On each flank of a mobile robot a laser scanner looks out through the skirt, and this piece closes the notch round its view. Measured from the floor and the robot's centre, the notch is 141 mm wide and reaches up to 70.5 mm in a skirt that bulges to about 354 mm from the centre; the piece stands on a 12 mm wide rim whose top is at 37 mm. The scanner's head, 46 mm across, is centred 322 mm out, and its beam at 51.5 mm must pass freely 65° to either side; 40 pieces a year are needed, for indoor use with an occasional brush from a shoe.

The curved face and the small number, 40 a year, point to printing in PA12 with a coat of paint. No mould is needed, and one shape serves both flanks because it is symmetrical front to back.

The piece is 138 mm wide and 33 mm high, with upper corners of 11 mm radius, which leaves 1.5 mm at each side of the notch and 0.5 mm on top. It follows the skirt's curve 0.5 mm proud, so a small misfit does not show as a sunken edge. At about 5.5 mm thick it stands on the rim with enough foot to glue, and stays some 4 mm clear of the scanner's head.

The slot is 132 × 10 mm and centred on the beam. Its ends allow about 70° to either side. That leaves only 3 mm of material beyond each end, but bars of 9.5 mm below and 13.5 mm above tie the piece together.

CAD program (FreeCAD, mm):

```python
"""Side vent. Drawn at the left flank; it fills the notch of either."""

import math
import FreeCAD as App
import Part
from FreeCAD import Vector

BELL = [(0, 352, 288), (90, 355, 290), (180, 345, 283), (270, 329, 272), (360, 308, 259), (450, 281, 245), (540, 250, 230), (630, 219, 216),
        (675, 205, 205), (720, 191, 191)]
SKIRT_FOOT = 37
SLOT_TOP = 46
RIM_A = 353
VENT_HALF, VENT_TOP = 70, 70
VENT_T, VENT_SLOT = 5, (132, 10)  # the side scanner looks out through the vent's slot
CHASSIS_T = 10
SCAN_Z = (SKIRT_FOOT + SLOT_TOP) / 2


def bell(inset=0):
    wires = [Part.Wire(Part.Ellipse(Vector(0, 0, z), a - inset, b - inset).toShape()) for z, a, b in BELL]
    part = Part.makeLoft(wires, True, False, False, 8)
    # the loft's seam goes to the far side, away from the vent
    return part.rotated(Vector(0, 0, 0), Vector(0, 0, 1), 180)


def point(y, z):
    return Vector(RIM_A - 30, y, z)


def prism(curves):
    return Part.Face(Part.Wire([c.toShape() for c in curves])).extrude(Vector(50, 0, 0))


def vent_outline(half, bottom, top, corner):
    y, z = half - corner, top - corner
    d = corner * math.sqrt(0.5)
    return prism([
        Part.LineSegment(point(-half, bottom), point(half, bottom)),
        Part.LineSegment(point(half, bottom), point(half, z)),
        Part.Arc(point(half, z), point(y + d, z + d), point(y, top)),
        Part.LineSegment(point(y, top), point(-y, top)),
        Part.Arc(point(-y, top), point(-y - d, z + d), point(-half, z)),
        Part.LineSegment(point(-half, z), point(-half, bottom)),
    ])


def oblong(z, width, height):
    r = height / 2
    y = width / 2 - r
    return prism([
        Part.LineSegment(point(-y, z - r), point(y, z - r)),
        Part.Arc(point(y, z - r), point(y + r, z), point(y, z + r)),
        Part.LineSegment(point(y, z + r), point(-y, z + r)),
        Part.Arc(point(-y, z + r), point(-y - r, z), point(-y, z - r)),
    ])


outside, inside = bell(-0.5), bell(VENT_T)
part = vent_outline(VENT_HALF - 1, SKIRT_FOOT, VENT_TOP, 11)
part = part.common(outside)
part = part.cut(inside)
part = part.cut(oblong(SCAN_Z + CHASSIS_T, *VENT_SLOT))

result = part
Part.show(result)
```
